- Hangs a drone's tether low enough to swing clear of the camera beside it.
- Top: an anchor plate 9.5 mm thick with an M8 thread right through. Nothing may stand out above the plate.
- Bottom: a shackle that needs a 6 mm hole and takes up to 7 mm between its jaws. The hole's centre lies 122.5 mm under the plate.
- A snagged tether pulls with 150 N, leaning up to 30 degrees any way.
- Outdoors, in rain; 60 a year.

The leaning pull decides. Its sideways part is 75 N, which over 122.5 mm makes 9.2 N m at the plate. A 12.7 mm bar sees 46 MPa from that, so I saw it from bright 7075 bar and leave the diameter as bought.

The stud is the weak place. The groove behind its thread is 6 mm across and would see about 430 MPa if it carried the bending alone. The flat shoulder must therefore stay pressed on the plate, which takes about 4.4 kN of preload: 67 MPa over a 65 mm² seat. The groove lets the shoulder close fully. The stud is 9 mm long and ends inside the 9.5 mm plate.

At the eye, two flats leave 6 mm for the shackle and also give a spanner its grip. Below the 6 mm hole, 5 mm of metal remains. The thread stays free of anodising.

The model, in CadQuery:

```python
"""Tether stalk. The shackle of the tether's strain relief passes along z through the origin; the M8 stud points to +x."""

import cadquery as cq

STUD_RELIEF = {4: (1.5, 3), 8: (2.65, 6)}  # width and diameter of the groove behind a thread
LEAD = 0.3  # lead-in chamfer
TRAY_Z = 312
ANCHOR_T = 9.53
STALK_D, STALK_STUD, STALK_EYE_Z = 12.7, 9, 180  # from so low an eye, the tether leans 35 degrees any way before it meets the gimbal
STALK_EYE, STALK_FLAT, STALK_TIP = 6, 6, 8  # hole for the shackle, thickness over the flats, end below the hole


def turned(outline):
    """The outline, as (diameter, x), revolved about x."""
    return cq.Workplane("XZ").polyline([(x, d / 2) for d, x in outline]).close().revolve(360, (0, 0), (1, 0))


STALK_L = TRAY_Z - ANCHOR_T - STALK_EYE_Z

d, (relief, root), end = STALK_D, STUD_RELIEF[8], STALK_L + STALK_STUD
stalk = turned([(0, -STALK_TIP), (d - 4, -STALK_TIP), (d, 2 - STALK_TIP), (d, STALK_L - LEAD), (d - 2 * LEAD, STALK_L), (root, STALK_L), (root, STALK_L + relief),
                (8, STALK_L + relief), (8, end - 1), (root, end), (0, end)])
flats = (
    cq.Workplane("XZ")
    .pushPoints([(-STALK_TIP / 2, side * (STALK_FLAT + d) / 2) for side in (-1, 1)])
    .rect(3 * STALK_TIP, d)
    .extrude(d, both=True)
)
eye = cq.Workplane("XY").circle(STALK_EYE / 2).extrude(STALK_FLAT, both=True)

result = stalk.cut(flats).cut(eye)
```
